This is the motor gear for the base axis of a robot arm. All distances are from the motor's flange.

The shaft is 19 mm in diameter and ends at 50 mm. A 25 mm collar on it ends at 6 mm, a 6 mm key lies from 10 to 46 mm, and there is an M6 thread in the shaft's end. The mating gear has 60 teeth, module 2, 20° pressure angle. It is 16 mm wide, between 48 and 64 mm, with its axis 80 mm from the motor's. We want 3:1.

Peak torque at the motor is 9.1 N m, at up to 2,800 rpm, reversing all day, in oil. Play in this mesh shows up at the welding torch, so keep it to 0.1 mm, half of it taken from your teeth. 600 a year.

A 3:1 ratio against 60 teeth means 20 teeth, and 2 × (60 + 20) / 2 gives the 80 mm centres. The mating gear lies mostly beyond the shaft's end, so the part is a long sleeve: a 34 mm hub from the collar, with the teeth at its far end, 59 mm in all. The teeth are 18 wide and overlap the 16 mm gear by 1 mm on each side.

The tooth force is 9.1 / 0.02 = 455 N, about 45 MPa at the root. Accuracy matters more than strength here. I therefore use 42CrMo4 that is already quenched and tempered, turn and broach it, and hob the teeth last, located on the bore. No heat follows that could distort them. Each tooth is 0.05 mm thin.

The hub is smaller than the 35 mm root circle, so the hob runs out freely. Over the keyway there is still 4.7 mm of wall. The bore runs right through, so a screw can reach the shaft's end.

The model, in CadQuery:

```python
"""Pinion. z = 0 is its toothed end, 65 mm from the motor's flange; z points toward the motor, and z = 59 lies on the shaft's collar."""

import math
import cadquery as cq

GEAR_MODULE = 2
PINION_TEETH = 20
GEAR_BACKLASH = 0.05
PINION_W = 18
PINION_HUB = 34
PINION_L = 59
MOTOR_SHAFT = 19
MOTOR_KEY = 6
EDGE = 0.4


def involute_tooth(module, teeth, backlash):
    """One flank from root to tip, as (radius, half angle)."""
    pitch = module * teeth / 2
    base, inv = pitch * math.cos(math.radians(20)), lambda a: math.tan(a) - a
    half = lambda r: (math.pi * module / 2 - backlash) / (2 * pitch) + inv(math.radians(20)) - inv(math.acos(min(base / r, 1)))
    root, tip = pitch - 1.25 * module, pitch + module
    start = max(base, root)
    return [(r, half(r)) for r in [root] * (root < start) + [start + (tip - start) * k / 4 for k in range(5)]]


def tooth_gaps(teeth, z0, z1):
    """The gaps of a spur gear, to be cut out of its blank; a tooth stands on +x."""
    flank, step = involute_tooth(GEAR_MODULE, teeth, GEAR_BACKLASH), 2 * math.pi / teeth
    polar = lambda r, a: (r * math.cos(a), r * math.sin(a))
    left, right = [polar(r, a) for r, a in flank], [polar(r, step - a) for r, a in flank]
    gap = (
        cq.Workplane("XY", origin=(0, 0, z0))
        .moveTo(*left[-5])
        .spline(left[-4:], includeCurrent=True)
        .lineTo(*polar(flank[-1][0] + 1, step / 2))
        .lineTo(*right[-1])
        .spline(right[-2:-6:-1], includeCurrent=True)
        .lineTo(*right[0])
        .lineTo(*left[0])
        .close()
        .extrude(z1 - z0)
        .val()
    )
    return cq.Workplane("XY").polarArray(0, 0, 360, teeth).eachpoint(lambda loc: gap.moved(loc))


TIP_R = GEAR_MODULE * (PINION_TEETH + 2) / 2
HUB_R = PINION_HUB / 2
BORE_R = MOTOR_SHAFT / 2
KEYWAY_TOP = BORE_R + 2.8  # DIN 6885

# The outside and inside lines of the turned blank, with its edges broken
blank = (
    cq.Workplane("XZ")
    .polyline([
        (TIP_R - EDGE, 0),
        (TIP_R, EDGE),
        (TIP_R, PINION_W - EDGE),
        (TIP_R - EDGE, PINION_W),
        (HUB_R, PINION_W),
        (HUB_R, PINION_L - EDGE),
        (HUB_R - EDGE, PINION_L),
        (BORE_R + EDGE, PINION_L),
        (BORE_R, PINION_L - EDGE),
        (BORE_R, EDGE),
        (BORE_R + EDGE, 0),
    ])
    .close()
    .revolve(360, (0, 0, 0), (0, 1, 0))
)

keyway = cq.Workplane("XY").box(KEYWAY_TOP, MOTOR_KEY, PINION_L, centered=(False, True, False))

result = blank.cut(tooth_gaps(PINION_TEETH, 0, PINION_W)).cut(keyway)
```
